This piece closes the front of a tracked mower's frame and carries its bumper. Positions are from the machine's middle plane.

Requirements:
- Join two 50 mm square tubes that arrive at 45 degrees from behind. Their centre lines meet this one at 244 mm on either side.
- Take two bumper mounts on the front face, at 188 mm on either side. Each has two M12 through bolts, 56 mm apart and at mid-height, in 22 mm spacer tubes.
- Leave the underside flat for a 134 mm wide lamp plate in the middle.
- Withstand 3 kN pushing rearward on the bumper, all of it on one mount if the hit is off centre, and up to 117 mm below this piece's middle.
- Survive outdoor use and hosing. 300 are needed a year.

A square tube of the same 50 mm section makes plain mitred joints with its neighbours. I use S235 with a 3 mm wall, sawn at 22.5 degrees at both ends and 488 mm long on the centre line. Bare, it would rust outdoors, so it is painted black with the frame after welding.

An off-centre hit puts 3 kN at 56 mm from one corner. Over the 488 mm span the moment is 3,000 × 56 × 432 / 488 = 149 N m. The bolt holes pierce the two walls that carry this bending, yet the stress there is only about 30 MPa. A hit 117 mm low also twists the tube with 351 N m, which adds about 26 MPa of shear.

Four holes of 22.25 mm run fore and aft at 160 and 216 mm from the middle. They admit the spacer tubes, without which the M12 bolts would squeeze the thin walls together. The underside stays undrilled for the lamp plate.

The part in CadQuery (millimetres):

```python
"""Front member. x runs along the tube toward the machine's right, from the left corner where the centre lines meet; y points forward, z up."""

from math import radians, tan
import cadquery as cq

SIDES = (-1, 1)  # left, right; FRAME_FRONT, CORNER_X and FRONT_X are measured forward from the crankshaft
RAIL = 50
RAIL_WALL = 3
RAIL_Y = 385
FRAME_FRONT = 664
CORNER_X = 498
FRONT_X = FRAME_FRONT - RAIL / 2
FRONT_HALF = RAIL_Y - (FRONT_X - CORNER_X)
CRUSH_HOLE = 22.25
STAY_Y = 188
MOUNT_BOLTS = 56
BUMPER_BOLTS = [s * STAY_Y + k * MOUNT_BOLTS / 2 for s in SIDES for k in SIDES]


def mitred_tube(length, start, end):
    """Rail tube along x from 0; each end is cut back on its -y side by that angle."""
    back = [RAIL * tan(radians(angle)) for angle in (start, end)]
    bore_size = RAIL - 2 * RAIL_WALL
    stock = cq.Workplane("YZ", origin=(-RAIL, 0, 0))
    bore = stock.rect(bore_size, bore_size).extrude(length + 2 * RAIL).edges("|X").fillet(2)
    tube = stock.rect(RAIL, RAIL).extrude(length + 2 * RAIL).edges("|X").fillet(RAIL_WALL + 2).cut(bore)
    mitres = (
        cq.Workplane("XY")
        .polyline([(back[0], -RAIL), (length - back[1], -RAIL), (length + back[1], RAIL), (-back[0], RAIL)])
        .close()
        .extrude(RAIL, both=True)
    )
    return tube.intersect(mitres)


MITRE = 22.5

crush_holes = (
    cq.Workplane("XZ")
    .pushPoints([(FRONT_HALF + y, 0) for y in BUMPER_BOLTS])
    .circle(CRUSH_HOLE / 2)
    .extrude(RAIL, both=True)
)

result = mitred_tube(2 * FRONT_HALF, MITRE, MITRE).cut(crush_holes)
```
